This plate keeps nine bronze slippers on the tilting plate of an axial piston pump, turning with them in mineral oil at up to 2,600 rpm. A 44 mm steel ball on the shaft pushes it forward with 456 N, and it must swivel on that ball by 18°; with the ball's centre as datum, the slippers' flanges, 22 mm across, offer their rear faces 8.5 mm ahead, and their 15.4 mm skirts point back through the plate. The pistons stand on a 68 mm circle square to the shaft, so on the tilted plane the slippers' circle stretches into an ellipse; the 17 mm pistons are put through the plate with their slippers already on, a control rod limits it to 100 mm in diameter, and 6,000 are needed a year.

The plate has to hold slippers that never keep quite still in it. At 18° their path reaches 34 / cos 18° = 35.75 mm from the centre one way and 34 mm the other. I put the nine holes midway, at 34.9 mm, so each slipper wanders only about 0.9 mm.

The holes are 19 mm. The pistons pass through them, the skirts keep 0.9 mm of air at the worst point, and the flanges still overlap the edge by 0.6 mm.

A flat disc with ten openings suits blanking, which wants webs wider than the sheet is thick. At 97 mm outside and 2.9 mm thick, the narrowest web is 4.1 mm. The middle is then turned to a spherical seat of 22.03 mm radius, 0.03 mm over the ball's, so that the plate can swivel while the push stays central.

It slides on both the ball and the slippers. I therefore use 42CrMo4, with the slipper side ground, and nitride and lap it.

The model, in build123d:

```python
"""Retainer plate. The origin is the centre of the ball guide."""

from math import cos, radians, sin
from build123d import *

PLAY = 0.03
PISTONS = 9
SOLE = 12
SOLE_T = 3.5
RETAINER_D, RETAINER_T, RETAINER_PITCH_R, RETAINER_HOLE = 97, 2.9, 34.9, 19
GUIDE_R = 22


def polar(r, angle):
    return r * cos(radians(angle)), r * sin(radians(angle))


RETAINER_HOLES = [polar(RETAINER_PITCH_R, 360 * k / PISTONS) for k in range(PISTONS)]

with BuildPart() as plate:
    with BuildSketch(Plane.XY.offset(SOLE_T - SOLE)):
        Circle(RETAINER_D / 2)
        with Locations(*RETAINER_HOLES):
            Circle(RETAINER_HOLE / 2, mode=Mode.SUBTRACT)
    extrude(amount=RETAINER_T)
    Sphere(GUIDE_R + PLAY, mode=Mode.SUBTRACT)

result = plate.part
```
